This is the running surface of the rover's wheel, for loose soil. Four wheels a rover make 12 a year.

Its neighbours:
- A flat aluminium disc, 280 mm across and 3 thick, is welded to its outer edge and carries it. It is the only connection to the hub.
- 24 aluminium grousers lie across the tread, evenly spaced. Each is an angle 102 long and 10 high, with two 4 mm rivets, 18 mm from its ends. Their tips must not stand beyond the disc.
- On the open side, a fork leg passes 111 mm from the disc's inner face.

Each wheel carries 320 N, and at worst pushes with 500 N through a single grouser. Stones and grit all day, no tyre.

A plain ring does this job, because the grousers give the grip and the disc gives the strength. I roll it from a strip of 2.5 mm 5052-H32 and weld the seam. The alloy rolls and welds well, and a ring turned from solid would waste nearly all of its metal.

The outside diameter is 259 mm. With 10 mm grousers the tips come to 279, just inside the 280 disc. The width is 102 mm, the grousers' length, and leaves 9 mm to the fork leg.

There are 48 holes of 4.1 mm, two under each grouser, 18 mm in from the edges. If one grouser takes the whole 500 N, each rivet passes 250 N into the rim: 250 / (4.1 × 2.5) = 24 MPa, which the sheet bears easily.

The seam lies midway between two grousers, so that no rivet hole cuts the weld and no grouser rocks on it.

The part in CadQuery (millimetres):

```python
"""Rim."""

import cadquery as cq

RIM_D = 259
RIM_T = 2.5
RIM_IN = -52
DISC_AT = 50
GROUSERS = 24

RIVET_HOLE = 4.1
RIVET_IN = 18
GROUSER_ANGLES, RIVET_ZS = [360 * k / GROUSERS for k in range(GROUSERS)], (RIM_IN + RIVET_IN, DISC_AT - RIVET_IN)

piece = (
    cq.Workplane("XY")
    .workplane(offset=RIM_IN)
    .circle(RIM_D / 2)
    .circle(RIM_D / 2 - RIM_T)
    .extrude(DISC_AT - RIM_IN)
)

holes = (
    cq.Workplane("YZ")
    .workplane(offset=RIM_D / 2 - RIM_T - 1)
    .pushPoints([(0, z) for z in RIVET_ZS])
    .circle(RIVET_HOLE / 2)
    .extrude(RIM_T + 2)
)
for a in GROUSER_ANGLES:
    piece = piece.cut(holes.rotate((0, 0, 0), (0, 0, 1), a))

result = piece
```
